This is the stiff middle of a press handle's grip. Rubber is moulded round it, and it also ties the ends of the two handle bars together. 1,500 a year.

The bars' inner faces are 118.5 mm apart. Each bar is 4.76 mm thick, 30 mm wide and has a 6.6 mm hole on the grip's axis. Wide M6 washers fit outside. The rubber stops 0.5 mm short of each bar. Its outside is 30 mm across at its thinnest, and should keep at least 5 mm of wall for comfort.

An operator pulls with up to 250 N, at worst all in the middle. The bars must not be drawn in when the grip is fitted, and the part has to stand being clamped in a hot rubber mould.

A plain round bar is enough: 16 mm across and 118.48 mm long, the full distance between the bars, so that tightening the end screws clamps against solid steel and can't pull the bars in. The ends are square to the axis, with 0.5 mm chamfers.

With 250 N in the middle and free ends, the bar sees 250 x 118.5 / 4 = 7.4 Nm, which is 18 MPa. Bending therefore doesn't set the diameter. 16 mm leaves 5 mm of steel round the M6 threads and 7 mm of rubber at the thinnest place.

Each end is tapped M6, 15 mm deep. The only work is turning, facing and tapping, so I choose free-cutting 11SMnPb30, zinc plated. The rubber covers the outside right up to the chamfers, so the mould has no bare cylinder to seal on. Instead a 16 mm round plug is screwed into each end for moulding: the mould holds the plugs, and they seal on the flat end faces and keep rubber out of the threads.

The part in CadQuery (millimetres):

```python
"""Grip core."""

import cadquery as cq

PLATE = 4.76
ARM_OUT = 42
ARM_IN = ARM_OUT - PLATE
CRANK = 22
GRIP_IN, CORE_D = ARM_IN + CRANK, 16


def tapped(d, depth, pitch):
    """A blind tapped hole down from z = 0, with the drill's run-out and point."""
    core, floor = (d - pitch) / 2, -depth - 3 * pitch
    return (
        cq.Workplane("XZ")
        .polyline([(0, 0), (d / 2, 0), (d / 2, -depth), (core, -depth), (core, floor), (0, floor - 0.6 * core)])
        .close()
        .revolve(360, (0, 0, 0), (0, 1, 0))
    )


TAP_DEPTH = 15  # M6 in the ends of rods

hole = tapped(6, TAP_DEPTH, 1).translate((0, 0, GRIP_IN))

result = (
    cq.Workplane("XY")
    .circle(CORE_D / 2)
    .extrude(GRIP_IN, both=True)
    .faces("<Z or >Z")
    .edges()
    .chamfer(0.5)
    .cut(hole)
    .cut(hole.mirror("XY"))
)
```
